The mop roller is driven by three greased spur gears on the outside of a plastic gear case. Please design the cover that shuts them in.

Datum is the robot's upright axis at floor level; x is outward, y rearward, z up. The case's face is at x = 168. Its outline (y, z) runs through 46.5, 7.5; 97, 7.5; 106, 40; 106, 84; 92, 103 and 46.5, 103, with rounded corners.

The gear axes are at y = 76 and z = 25, 56 and 82. The teeth end at x = 176, and the hubs of the first and last gears, up to 16 mm across, at x = 182. The middle gear's 6 mm pin ends at x = 183 and needs support there. A jammed roller loads that pin with 270 N, nearly half of it at the outer end.

The case has two screw posts ending at x = 177, at y = 53 and z = 34 and 78. A third screw comes through its wall at y = 100, z = 72. Two M4 screws that hold the case have their heads on its face, inside the cover, at y = 52.5 and 99.5, z = 57; the heads are 7.6 mm across and 2.2 mm high.

The robot's shell is 207 mm from the axis. Keep 3 mm off it, because the deck has play. Water and detergent splash everything.

A cover that also holds a gear pin must keep its size when wet. PBT-GF30 hardly swells in water, and moulding gives the curved outer face directly.

That face follows a radius of 203.2 mm, so 3.8 mm remain to the shell. With 2 mm walls the inside still clears the corner of the lowest hub by about 0.7 mm.

A 10 mm boss has a blind 6.05 mm bore for the pin. About 120 N on 6 x 6.6 mm is 3 MPa, which the material carries easily. The boss ends 0.4 mm from the gear and so limits its end play.

Screws enter through two deep wells that reach down to the case's posts. The third screw bites into a boss inside the cover, where the curved face leaves no room for a head. The flat rim takes a bead of sealant. That alone doesn't keep water out: the three screw holes open inside the bead, and water would pass the screws to the gears. So the ends of both posts and of the third boss get a ring of sealant too, before the cover goes on.

A web 5 mm wide joins the third boss to the rear wall. Without it the slot between them would be 0.5 mm wide at the rim and 0.3 mm at its floor, 4 mm down, and mould steel that thin would break; beside the web the steel is at least 1.4 mm thick. A plain front wall would clear the head of the case's front M4 screw by only 0.2 mm, which tolerances can use up. A round hollow on the screw's axis, 9 mm across and reaching 3 mm in from the rim, makes that 0.7 mm and leaves the wall 1.5 mm thick there.

CAD program (CadQuery, mm):

```python
"""Gear cover."""

import math
import cadquery as cq

R, WALL, THIN = 210, 3, 2.5  # outside radius, wall of the shells, wall of the inner mouldings
RI = R - WALL
DRAFT = 0.6
MOP_Y = 76
MOP_R = 25
DECK_HALF = 165
COVER_X = 192
MOP_HOOD_W = 57
MOP_HOOD_TOP = 62
MODULE, IDLER_TEETH, GEAR_TEETH, GEAR_X, GEAR_W = 1, 35, 27, 169, 7
IDLER_Z = MOP_R + MODULE * (GEAR_TEETH + IDLER_TEETH) / 2


def tan(degrees):
    return math.tan(math.radians(degrees))


COVER_BOSSES, CASE_BOSS = [(MOP_Y - 23, 34), (MOP_Y - 23, 78)], (MOP_Y + 24, 72)
HOOD_PORTS = [(MOP_Y + s * 23.5, MOP_HOOD_TOP - 5) for s in (-1, 1)]
CLEAR_3 = 3.4
PILOT_29 = 2.3

HOOD_FRONT = MOP_Y - MOP_HOOD_W / 2
CASE = [(HOOD_FRONT - 1, 7.5, 14), (97, 7.5, 18), (106, 40, 30), (106, 84, 12), (92, 103, 10), (HOOD_FRONT - 1, 103, 10)]
CASE_R = RI - 3.8  # the gear cover follows the shell, with room for the play of the links


def outline(corners, x, grow=0):
    """Lines and arcs of an outline given by (y, z, corner radius), moved outward by grow."""
    points = [cq.Vector(y, z, 0) for y, z, _ in corners]
    path = cq.Workplane("YZ", origin=(x, 0, 0))
    for k, p in enumerate(points):
        a = (p - points[k - 1]).normalized()
        b = (points[(k + 1) % len(points)] - p).normalized()
        half = a.getAngle(b) / 2
        r = corners[k][2] + grow
        p = p + cq.Vector(a.y + b.y, -a.x - b.x, 0) * (grow / (1 + a.dot(b)))
        start = p - a * (r * math.tan(half))
        middle = p + (b - a).normalized() * (r / math.cos(half) - r)
        end = p + b * (r * math.tan(half))
        path = path.lineTo(start.x, start.y) if k else path.moveTo(start.x, start.y)
        path = path.threePointArc((middle.x, middle.y), (end.x, end.y))
    return path.close().val()


def prism(corners, a, b, draft, grow=0):
    """An outline swept from x = a to b, narrowing toward b."""
    ends = [outline(corners, a, grow), outline(corners, b, grow - (b - a) * tan(draft))]
    return cq.Workplane(obj=cq.Solid.makeLoft(ends, True))


def rods(x, places, d, length, draft):
    """Drafted rods along +x, at (y, z)."""
    cone = cq.Solid.makeCone(d / 2, d / 2 - length * tan(draft), length)
    return cq.Workplane("YZ", origin=(x, 0, 0)).pushPoints(places).eachpoint(lambda loc: cone.moved(loc), True)


def drum(radius):
    return cq.Workplane("XY").circle(radius).extrude(400)


def cover_room():
    room = prism(CASE, DECK_HALF + WALL - 1, COVER_X - 2, 1, -2).intersect(drum(CASE_R - 2))
    # round the floor, but not the crease between its flat and its curved part
    return (
        room.faces()
        .filter(lambda f: f.normalAt().x > 0.5)
        .edges()
        .filter(lambda e: not (60 < e.Center().y < 70 and 20 < e.Center().z < 90))
        .fillet(1)
    )


PIN_X = GEAR_X + GEAR_W + 0.4
WELL_X = GEAR_X + GEAR_W + 1
REAR_X = DECK_HALF + WALL
pin = (MOP_Y, IDLER_Z)

cover = prism(CASE, REAR_X, COVER_X, 1).intersect(drum(CASE_R)).cut(cover_room())

# each is sealed to its post, and the third boss to the case, by a ring of sealant
cover = cover.union(rods(WELL_X, COVER_BOSSES, 10.2, COVER_X - 1 - WELL_X, -1))

# pin boss, rounded where it meets the floor
cover = cover.union(rods(PIN_X, [pin], 10, 15, -1).intersect(drum(CASE_R - 1)))
cover = cover.edges(
    cq.selectors.BoxSelector((183, MOP_Y - 6, IDLER_Z - 6), (190, MOP_Y + 6, IDLER_Z + 6))
).fillet(1)
cover = cover.cut(cq.Workplane("YZ", origin=(PIN_X, *pin)).circle(6.05 / 2).extrude(7.2))

# third boss, with a web into the rear wall
cover = cover.union(rods(REAR_X, [CASE_BOSS], 7, 12, -1).intersect(drum(CASE_R - 1)))
web_length = COVER_X - REAR_X
web_end = 5 + 2 * web_length * tan(1)
web = (
    cq.Workplane("YZ", origin=(REAR_X, CASE_BOSS[0] + 2.5, CASE_BOSS[1]))
    .rect(5, 5)
    .workplane(offset=web_length)
    .rect(web_end, web_end)
    .loft(ruled=True)
)
cover = cover.union(web.intersect(drum(CASE_R - 1)))  # a slot here would be too thin for the mould's steel
cover = cover.cut(rods(REAR_X, [CASE_BOSS], PILOT_29 + 0.1, 7, DRAFT))

# gear cover screws
cover = cover.cut(rods(WELL_X + THIN, COVER_BOSSES, 6.2, 15, -1))
cover = cover.cut(
    cq.Workplane("YZ", origin=(WELL_X + THIN, 0, 0)).pushPoints(COVER_BOSSES).circle(CLEAR_3 / 2).extrude(3, both=True)
)

# hollow in the front wall, round the head of the case's front M4 screw
cover = cover.cut(rods(REAR_X, HOOD_PORTS[:1], 9, 3, DRAFT))

result = cover
```
